The front rod of a double-rod air cylinder carries the user's load on an M6 screw and slides through a plain 12 mm bearing and a U-cup seal. From its outer tip, the floor of the piston's 12 mm socket lies at 44 mm; the socket is 8 mm deep. There an M8 stud on the rear rod reaches 9 mm into this one and pulls the two together with about 6 kN.

The seal's free lip is 11.45 mm across, and an O-ring in the socket stands at 11.6 mm. The bearing and seal are slid on from the piston end. A 10 mm spanner must hold the outer end while the load is screwed on. The worst load is a 4.6 kN blow along the axis. It works indoors in greased, filtered air, and 20,000 are made yearly.

303 stainless turns and taps cleanly and needs no plating indoors. The rod is turned from bar, then ground to 11.95 mm and polished for the seal.

The piston end tapers at 30° to 11.3 mm, smaller than both the seal's lip and the O-ring, so neither is nicked at assembly. Its M8 thread is 11 mm deep, 2 mm more than the stud needs, so the rod's end face always seats first. That face, from 8.4 to 11.3 mm, has 45 mm²; 6 kN of preload puts 134 MPa on it. The wall round the thread is 2 mm.

At the outer end the M6 thread is 12 mm deep, two diameters. Two flats, 9.9 mm apart and 5 mm long, take the spanner and run out at 45°. At first assembly the seal comes from the other end, so it doesn't cross them. At a seal change it does, and the bearing close behind it leaves only 0.025 mm a side, too little for a sleeve. So a cap, held by an M6 screw, first fills the flats flush; it tapers in front and is nowhere over 11.95 mm.

The model, in CadQuery:

```python
"""Round rod. Origin: middle of the tip."""

import math
import cadquery as cq

STROKE = 20
SEAL_LEAD = 30  # degrees to the axis, on everything that a seal has to pass
DRILL_POINT = 140  # degrees
M6 = (6, 1, 5)
M8 = (8, 1.25, 6.8)
END_DEPTH = 11  # from the cylinder's front face to the piston, with this rod fully out
ROD = 12
ROD_D = ROD - 0.05  # ground
SPANNER = 10
ROD_AF = SPANNER - 0.1  # across the flats of both rods
ROD_OUT = 5  # nominal projection when drawn in
ROD_TIP_D = 9.7
ROD_THREAD_DEPTH = 12  # M6
ROD_DRILL_DEPTH = 15
ROD_MOUTH_D = 7
SPANNER_L = 5
SPANNER_RUNOUT = 45  # degrees to the axis; the seal first comes from the rod's other end, and at a seal change a cap fills the flats
SOCKET_DEPTH = 8  # the round rod enters the piston so far
JOINT_THREAD_DEPTH = 11
JOINT_DRILL_DEPTH = 14
JOINT_MOUTH_D = 8.4
JOINT_TIP_D = 11.3  # lead-in of the round rod, smaller than the rod seal's lip and the fitted O-ring
FRONT_TIP_Y = -ROD_OUT - STROKE
PISTON_Y = END_DEPTH
ROUND_ROD_L = PISTON_Y + SOCKET_DEPTH - FRONT_TIP_Y


def turned(outline):
    """A solid of revolution about the y axis, from its (radius, y) outline."""
    return cq.Workplane("XY").polyline(outline).close().revolve(360, (0, 0, 0), (0, 1, 0))


def point_length(d, angle=DRILL_POINT):
    """Length of a drill's point."""
    return d / 2 / math.tan(math.radians(angle / 2))


def lead_length(tip_d):
    """Length of the cone at a rod's tip."""
    return (ROD_D - tip_d) / 2 / math.tan(math.radians(SEAL_LEAD))


def hole(mouth_d, steps):
    """A hole along +y from the origin, with a 90 degree mouth and (diameter, depth) steps; the last ends in the drill's point."""
    top = (mouth_d - steps[0][0]) / 2
    outline = [(0, 0), (mouth_d / 2, 0)]
    for d, depth in steps:
        outline += [(d / 2, top), (d / 2, depth)]
        top = depth
    outline.append((0, top + point_length(steps[-1][0])))
    return turned(outline)


rise = (ROD - ROD_AF) / 2
rod = turned([
    (0, 0),
    (ROD_TIP_D / 2, 0),
    (ROD_D / 2, lead_length(ROD_TIP_D)),
    (ROD_D / 2, ROUND_ROD_L - lead_length(JOINT_TIP_D)),
    (JOINT_TIP_D / 2, ROUND_ROD_L),
    (0, ROUND_ROD_L),
])

# Flats for a 10 mm spanner
flat = (
    cq.Workplane("YZ")
    .polyline([
        (0, ROD_AF / 2),
        (SPANNER_L, ROD_AF / 2),
        (SPANNER_L + rise / math.tan(math.radians(SPANNER_RUNOUT)), ROD / 2),
        (0, ROD / 2),
    ])
    .close()
    .extrude(ROD, both=True)
)
rod = rod.cut(flat).cut(flat.mirror("XY"))

# M6 x 12 for the load
rod = rod.cut(hole(ROD_MOUTH_D, [(M6[0], ROD_THREAD_DEPTH), (M6[2], ROD_DRILL_DEPTH)]))

# M8 for the stud of the flatted rod
joint_thread = hole(JOINT_MOUTH_D, [(M8[0], JOINT_THREAD_DEPTH), (M8[2], JOINT_DRILL_DEPTH)])
rod = rod.cut(joint_thread.rotate((0, 0, 0), (1, 0, 0), 180).translate((0, ROUND_ROD_L, 0)))

result = rod
```
